In a robot's forearm drive, a pinion runs in a pair of ball bearings, 42 outside, in a steel cartridge. Their outer rings and the cartridge's rim, 56 across, stand about 0.03 proud of the elbow's flat pad. This part holds them down, and lies between the pad and an aluminium gear case.

From the pinion's axis, with x toward the motor:
- The case is 102 x 86, corner radius 12, centred at x 17; the pad is slightly larger.
- M5 screws pass at x -20 and 42, y ±35; 4 mm dowels at x 11, y ±36.
- The case has round rooms of 35 about the axis and 30 about x 27.
- The bearings' inner rings, up to 28.5 across, and a gear hub of 20 turn with the pinion.
- The pinion's axis passes the ring gear's at 31, so thrust on the pinion is at most 200 N m / 0.031 m = 6.5 kN.
- Grease; 1,000 a year.

I make the centre hole 35, like the gear case's room, so the case backs the plate right to the hole's edge for most of the way round. Toward the motor the second room leaves about 65° of the bearing's ring without backing, and there the 2 mm sheet bridges the gap.

It bears on the outermost 3.5 mm of the rings: 6,500 N / 423 mm² = 15 MPa. The turning inner rings stay more than 3 mm inside the hole.

Rings and cartridge press locally, as they stand 0.03 proud. Hard-rolled 301 strip takes that without a dent that would loosen them, and it is flat and even as bought. Laser cutting finishes the outline, and tumbling removes burrs that could hold the joint open.

The dowels pass through 4.5 holes, so they locate the case on the pad and not on this sheet.

The part in CadQuery (millimetres):

```python
"""J4 keeper."""

import cadquery as cq

CLEAR = {3: 3.4, 4: 4.5, 5: 5.5, 6: 6.6, 8: 9, 10: 11, 12: 13.5, 16: 18}


def corners(w, h, about=(0, 0)):
    return [(about[0] + i * w / 2, about[1] + j * h / 2) for i, j in ((-1, -1), (1, -1), (1, 1), (-1, 1))]


KEEPER = 2
PAIR_4 = (15, 42, 13)
CASE_4_SPOT = (17, 0)
CASE_4_LONG = 102
CASE_4_WIDE = 86
CASE_4_BOLTS, CASE_4_DOWELS = corners(62, 70, (11, 0)), [(11, -36), (11, 36)]

keeper = (
    cq.Workplane("XY")
    .center(*CASE_4_SPOT)
    .rect(CASE_4_LONG, CASE_4_WIDE)
    .extrude(KEEPER)
    .edges("|Z")
    .fillet(12)
    .faces(">Z")
    .workplane(origin=(0, 0, 0))
    .hole(PAIR_4[1] - 7)
    .pushPoints(CASE_4_BOLTS)
    .hole(CLEAR[5])
    .pushPoints(CASE_4_DOWELS)
    .hole(CLEAR[4])
)

result = keeper
```
